A rubber track with two rows of inner lugs, 60 mm apart along it, is driven by a two-part wheel that must move nine lugs a turn at 200 rpm and 100 N m peak; this is the outer half, 200 a year, and its partner lies against it at the track's middle plane. From that plane the lug row's middle is at 24 mm and its base reaches from 9 to 39; the lugs are 18 mm high, and the track's cord lies 5 mm above its inner face. A steel hub with a 39.9 mm boss and a 72 mm flange bears on the outer face and is held by four M8 screws on a 56 mm circle, a road wheel's back passes the rim at 41 mm, and grit gets everywhere.

Pins that stand out sideways can push the lugs while a thin disc runs between the two rows. The disc is 6 mm thick, 3 mm clear of the lugs, and its 164 mm rim carries the track. The cord then runs at 87 mm radius: 2π x 87 / 9 = 60.7 mm a pin, one per cent over the lugs.

Nine 16 mm pins stand on a 142 mm circle and end at 34 mm, which leaves room for low screw heads before the road wheel. If one pin takes this half's whole share, it sees 50 / 0.071 = 704 N, 18 mm from its root. With the 6.6 mm hole that is 704 x 18 / 390 = 32 MPa.

A screw through each pin pulls the halves together and keeps the root under pressure; 2 mm fillets ease it further. The blank is turned from aluminium 6061, the pins are milled from the solid, and hard anodising resists the grit.

The model, in CadQuery:

```python
"""Outer sprocket. A screw through each pin draws it onto the inner half, and keeps the pin's root under pressure."""

import cadquery as cq

EDGE = 0.5  # lead-in chamfer
CLEAR = {3: 3.4, 4: 4.5, 5: 5.5, 6: 6.6, 8: 9, 10: 10.5}

SPROCKET_D = 164
DISC_T = 6
PINS = 9
PIN_CIRCLE = 142
PIN_D = 16
PIN_END, PIN_EDGE, ROOT_R, SPROCKET_SCREW = 34, 1, 2, 6  # from the middle of the track; the screws' heads pass behind the rear road wheel
BOSS_D = 40
HUB_CIRCLE = 56
HUB_SCREW = 8


def sprocket_half():
    """A disc with its nine pins. The two halves lie back to back at z = 0, and their rims carry the track between its lugs."""
    return (
        cq.Workplane("XY")
        .circle(SPROCKET_D / 2)
        .circle(BOSS_D / 2)
        .extrude(DISC_T)
        .faces("<Z")
        .edges()
        .chamfer(EDGE)
        .faces(">Z")
        .workplane(origin=(0, 0, 0))
        .polarArray(PIN_CIRCLE / 2, 0, 360, PINS)
        .circle(PIN_D / 2)
        .extrude(PIN_END - DISC_T)
        .edges(cq.selectors.RadiusNthSelector(0))
        .edges("<Z")
        .fillet(ROOT_R)
        .faces(">Z")
        .edges()
        .chamfer(PIN_EDGE)
    )


result = (
    sprocket_half()
    .faces(">Z")
    .workplane(origin=(0, 0, 0))
    .polarArray(PIN_CIRCLE / 2, 0, 360, PINS)
    .hole(CLEAR[SPROCKET_SCREW])
    .polarArray(HUB_CIRCLE / 2, 45, 360, 4)
    .hole(CLEAR[HUB_SCREW])
)
```
